- Protects the open mouth of a moving slide tube on a trumpet. The slide is pulled out for cleaning, and the bare mouth then gets knocked and squeezed out of round.
- The tube is brass, 13.5 mm outside, 12.75 mm inside, and runs on a ground inner tube with 0.03 mm of play on diameter.
- Datum: the mouth's face. With the slide home it meets a fixed sleeve, so nothing may stand beyond it.
- The next fitting on the tube starts 11.5 mm from the datum.
- A parallel fixed tube has its surface 13.25 mm from this tube's axis.
- The left hand is close by, so no sharp edges.
- Soft-soldered on and lacquered. 150 a year.

With only 0.03 mm of play, a small dent at the mouth would jam the slide, and the tube's own wall there is 0.375 mm. A ring soldered round it is the simplest stiffener, and it leaves the bore untouched.

It is turned from C260 brass, like the tubing, and tumbled. The bore is 13.55 mm, which gives 0.05 mm on diameter for solder. The outside is 15 mm. Ring and tube together make a wall of about 1.1 mm, three times the bare tube.

A width of 1.5 mm is enough to back the edge, where knocks land, and stays far from the next fitting. At 7.5 mm radius it also clears the parallel tube by 5.75 mm. Both outer edges are rounded to 0.5 mm for the hand.

The part in CadQuery (millimetres):

```python
"""Slide bead. It stiffens the mouth of the third slide's upper tube.

z = 0 is the ring's end nearest the mouth; it sits 0.2 mm back from the mouth's face, and z runs away from the mouth.
"""

import cadquery as cq

SLEEVE_D = 13.5
GAP = 0.05
BEAD_D, BEAD_W, BEAD_ROUND = 15, 1.5, 0.5

result = (
    cq.Workplane("XY")
    .circle(BEAD_D / 2)
    .extrude(BEAD_W)
    .edges("%CIRCLE")
    .fillet(BEAD_ROUND)
    .faces("<Z")
    .workplane(origin=(0, 0, 0))
    .circle((SLEEVE_D + GAP) / 2)
    .cutThruAll()
)
```
